Two equal side plates support a tricopter's tail and hold its steering servo between them. Datum: the inner end of the tail housing, at boom height; x outward, z up.

- Bolts flat to the housing's side with M3 screws at (3.5, 2.5) and (24.5, 2.5).
- A cross spacer takes an M3 screw at (3, −44.5).
- The servo's 2 mm plate stands between x = 24 and 26. Its square tabs, 9.8 mm high and centred at z = −17 and −37.5, must be trapped as the legs close. Servo torque: 0.22 N m.
- Ground at z = −63.5. A landing puts 15 N down on each leg, or 10 N sideways on one foot.
- Moving levers start at x = 36.
- This is a crash part: light, cheap, changed with a hex key. 1,000 a year.

A flat plate can be leg and servo cage at once. I rout it from 2 mm phenolic laminate, one outline for both sides.

The top is 28.5 mm wide to take both housing screws, and the rear edge runs straight down past the servo plate. Below the cage it narrows to a round toe of 1.4 mm radius. The toe carries 15 N on 5.6 mm², or 2.7 MPa. Sideways loading is worse: at the heel, 12 mm above ground and about 8 mm wide, 10 N gives some 23 MPa. An 8 mm radius eases that corner.

The tab slots are 2.1 mm wide and 12 mm long. A router leaves round ends, and between them 9.9 mm stays straight for the square 9.8 mm tabs. Three windows remove material between the slots, the screws and the edges.

CAD program (build123d, mm):

```python
"""Tail leg, lying flat: origin and x are the brief's, y is its height z, and the thickness runs along the program's z."""

from math import cos, radians, sin
from build123d import *

BOOM_Z = 63.5  # boom axes above the floor
ARM_ANGLE = 30  # front booms, ahead of the cross axis
SHEET = 2
M3_CLEAR = 3.2
M25_CLEAR = 2.7
LOBE_AT = 75
PIVOT = (LOBE_AT * cos(radians(ARM_ANGLE)), -LOBE_AT * sin(radians(ARM_ANGLE)))
WINDOW_R = 1.2
STACK_Y = -14
STACK_PITCH = 45
TAIL_SCREW_X, TAIL_SCREW_Y = 14.5, 82
TRAY_SCREW_X = 19
TRAY_SCREW_Y = -51
TRAY_SPARE_Y = -62
TRAY_REAR_SCREW_Y = -7.5
PRESS_NUT_HOLE = 4.2
CLAMP_T = 5
LEG_SCREW_Z = 2.5
FRONT_LEG_SCREWS, TAIL_LEG_SCREWS = (3.5, 14.5), (3.5, 24.5)
HOUSING_SIDE_L = 28.5
DROP = 36.5
TAPPING_PILOT = 1.7
SERVO_PLATE_AT = 24
CAGE_BOTTOM = -48.5
TAB_Z = (-17, -37.5)
TAB_SLOT = (12, 2.1)
SERVO_OFFSET = 5.5
SERVO_HOLES = 28
TOE, TOE_R = (-3.7, -BOOM_Z + 1.4), 1.4
SHIN_R, CALF_R = 330, 95
LEG_KNEE_Z, CROSS_BOLT = -6, (3, -44.5)
LEG_WINDOW_TOP, LEG_WINDOW_X, LEG_WINDOW_TIP = -5, (4, 13.5), (4.5, -38.5, 2.2)
HEEL, HEEL_R = (4.5, -51.5), 8
CAGE_WINDOWS = [[(17.3, -5), (20.7, -5), (20.7, -24.5), (15.3, -23)], [(13.7, -29.5), (20.7, -31), (20.7, -43.5), (8, -46.5)]]
SIDES = (1, -1)


def polar(r, angle, about=(0, 0)):
    return (about[0] + r * cos(radians(angle)), about[1] + r * sin(radians(angle)))


def mirrored(points):
    return [(side * x, y) for x, y in points for side in SIDES]


STACK_HOLES = [(x * STACK_PITCH / 2, y * STACK_PITCH / 2) for x in SIDES for y in SIDES]
TRAY_SCREWS = [*mirrored([(TRAY_SCREW_X, TRAY_SCREW_Y)]), (0, TRAY_REAR_SCREW_Y)]
TAIL_SCREWS = mirrored([(TAIL_SCREW_X, TAIL_SCREW_Y)])
SERVO_SCREWS = [(0, -DROP + SERVO_OFFSET + side * SERVO_HOLES / 2) for side in SIDES]


def leg_window():
    x, z, r = LEG_WINDOW_TIP
    left, right = [(edge, LEG_WINDOW_TOP) for edge in LEG_WINDOW_X]
    with BuildSketch() as sketch:
        with BuildLine():
            Line(left, right)
            RadiusArc(right, polar(r, -20, (x, z)), CALF_R)
            RadiusArc(polar(r, -20, (x, z)), polar(r, 175, (x, z)), r)
            RadiusArc(polar(r, 175, (x, z)), left, -SHIN_R)
        make_face()
        fillet(sketch.vertices().group_by(Axis.Y)[-1], WINDOW_R)
    return sketch.sketch


def leg_profile(width, back):
    """A leg plate: straight top, hollow shin, round toe. back draws its rear edge from the top down to the toe."""
    shin, sole = polar(TOE_R, 170, TOE), polar(TOE_R, -35, TOE)
    with BuildSketch() as sketch:
        with BuildLine():
            Polyline((0, LEG_KNEE_Z), (0, CLAMP_T), (width, CLAMP_T))
            back(sole)
            ThreePointArc(sole, polar(TOE_R, -90, TOE), shin)
            RadiusArc(shin, (0, LEG_KNEE_Z), -SHIN_R)
        make_face()
        add(leg_window(), mode=Mode.SUBTRACT)
    return sketch.sketch


def tail_leg_profile():
    def back(sole):
        Line((HOUSING_SIDE_L, CLAMP_T), (HOUSING_SIDE_L, CAGE_BOTTOM))
        FilletPolyline((HOUSING_SIDE_L, CAGE_BOTTOM), HEEL, sole, radius=HEEL_R)

    with BuildSketch() as sketch:
        add(leg_profile(HOUSING_SIDE_L, back))
        for corners in CAGE_WINDOWS:
            with BuildLine():
                FilletPolyline(*corners, radius=WINDOW_R, close=True)
            make_face(mode=Mode.SUBTRACT)
        with Locations(*[(SERVO_PLATE_AT + SHEET / 2, z) for z in TAB_Z]):
            SlotOverall(*TAB_SLOT, rotation=90, mode=Mode.SUBTRACT)
    return sketch.sketch


PLATE_HOLES = {
    "Top plate": {M25_CLEAR: mirrored([PIVOT]), M3_CLEAR: TAIL_SCREWS + [(x, y + STACK_Y) for x, y in STACK_HOLES]},
    "Bottom plate": {M25_CLEAR: mirrored([PIVOT]), M3_CLEAR: TAIL_SCREWS, PRESS_NUT_HOLE: TRAY_SCREWS},
    "Tray": {M25_CLEAR: TRAY_SCREWS + mirrored([(TRAY_SCREW_X, TRAY_SPARE_Y)])},
    "Front leg": {M3_CLEAR: [(x, LEG_SCREW_Z) for x in FRONT_LEG_SCREWS] + [CROSS_BOLT]},
    "Tail leg": {M3_CLEAR: [(x, LEG_SCREW_Z) for x in TAIL_LEG_SCREWS] + [CROSS_BOLT]},
    "Servo plate": {TAPPING_PILOT: SERVO_SCREWS},
}
profile = tail_leg_profile()
holes = PLATE_HOLES["Tail leg"]

with BuildPart() as plate:
    extrude(profile, SHEET, dir=(0, 0, 1))
    for d, points in holes.items():
        with Locations(*points):
            Hole(d / 2)

result = plate.part
```
